A robot vacuum drives on two wheels, and this is the running surface of each, so 200,000 are needed a year. It sits on an ABS hub 15 mm wide and 29 mm in radius, which tapers by 0.16 mm toward one side. The axle runs 34 mm above the floor. A gear case stands 1.5 mm from one face of the wheel, a chassis rail 3.5 mm from the other, and the shell's deck above the wheel leaves 35.5 mm of radius free. The tyre carries up to 16 N and a peak torque of 0.7 N·m. It must grip smooth floors, wet patches and carpet, and climb the edge of an 18 mm threshold without leaving marks.

At 0.7 N·m the rim pulls with 0.7 / 0.034 = 21 N, and a stretched-on ring could creep round a smooth hub. I mould TPU straight over the hub instead. It bonds over the full seat of about 2,700 mm², so no keys are needed, and it wears well.

The tyre is a 3 mm band with 2 mm blocks on it, which brings it to the 34 mm running radius. Its width stays at the hub's 15 mm, because there is little room on either side.

The blocks give the threshold's edge something to catch on. There are two rows of 24, staggered by half a pitch, so a fresh block arrives every 4.5 mm of travel and the wheel runs more evenly. The mould parts between the rows. Each block narrows toward its own side of the wheel, so both halves draw straight off without slides.

The part in build123d (millimetres):

```python
"""Tyre, lying on its side: the axle is the z axis, and the hub's wide end is at z = 0, away from the gear case."""

import math
from build123d import *

DRAFT = 0.6  # degrees, the taper of the seat on the hub; the tread blocks have 1.5
WHEEL_R = 34
WHEEL_W = 15
HUB_R = 29
TREADS = 24


def polygon(*corners):
    """A corner with a third number is rounded by it."""
    points = [c[:2] for c in corners]
    if sum(a[0] * b[1] - a[1] * b[0] for a, b in zip(points, points[1:] + points[:1])) < 0:
        points.reverse()
    with BuildSketch() as sketch:
        Polygon(*points, align=None)
        for x, y, radius in (c for c in corners if len(c) == 3):
            fillet(sketch.vertices().sort_by_distance((x, y, 0))[0], radius)
    return sketch.sketch


def taper(height):
    return height * math.tan(math.radians(DRAFT))


def prism(sketch, start, end, draft=DRAFT, axis="Z", corner=0):
    """Has the sketch's size at start and narrows toward end, whose rim is rounded by corner. Along X the sketch is (y, z), along Y it is (x, z)."""
    plane, sign = {"X": (Plane.YZ, 1), "Y": (Plane.XZ, -1), "Z": (Plane.XY, 1)}[axis]
    length, solids = sign * (end - start), []
    for face in sketch.faces():
        solid = Solid.extrude(face, (0, 0, length))
        if draft:
            flanks = [f for f in solid.faces() if f.bounding_box().size.Z > abs(length) / 2]
            solid = solid.draft(flanks, Plane((0, 0, 0), z_dir=(0, 0, length)), draft)
        if corner:
            solid = solid.fillet(corner, solid.edges().filter_by_position(Axis.Z, length - 0.01, length + 0.01))
        solids.append(solid.moved(plane.offset(sign * start).location))
    return Part(solids)


def round_body(profile, at=(0, 0), arc=360, start=0):
    """A profile of (radius, z) revolved about an upright axis."""
    return Solid.revolve(Plane.XZ * polygon(*profile).face(), arc, Axis.Z).moved(Location((*at, 0), start))


def turned(profile, at=(0, 0), mode=Mode.ADD):
    add(round_body(profile, at), mode=mode)


with BuildPart() as tyre:
    half, base = WHEEL_W / 2, WHEEL_R - 2
    turned([(HUB_R, 0), (base - 0.2, 0), (base, half), (base - 0.2, WHEEL_W), (HUB_R - taper(WHEEL_W), WHEEL_W)])
    # Two staggered rows of tread blocks
    for edge, first in ((0, 0), (WHEEL_W, 0.5)):
        add([prism(polygon((base - 1, -2.7), (WHEEL_R - 0.07, -2.1), (WHEEL_R, 0), (WHEEL_R - 0.07, 2.1), (base - 1, 2.7)), half, edge, 1.5).rotate(Axis.Z, (k + first) * 360 / TREADS) for k in range(TREADS)])

result = tyre.part
```
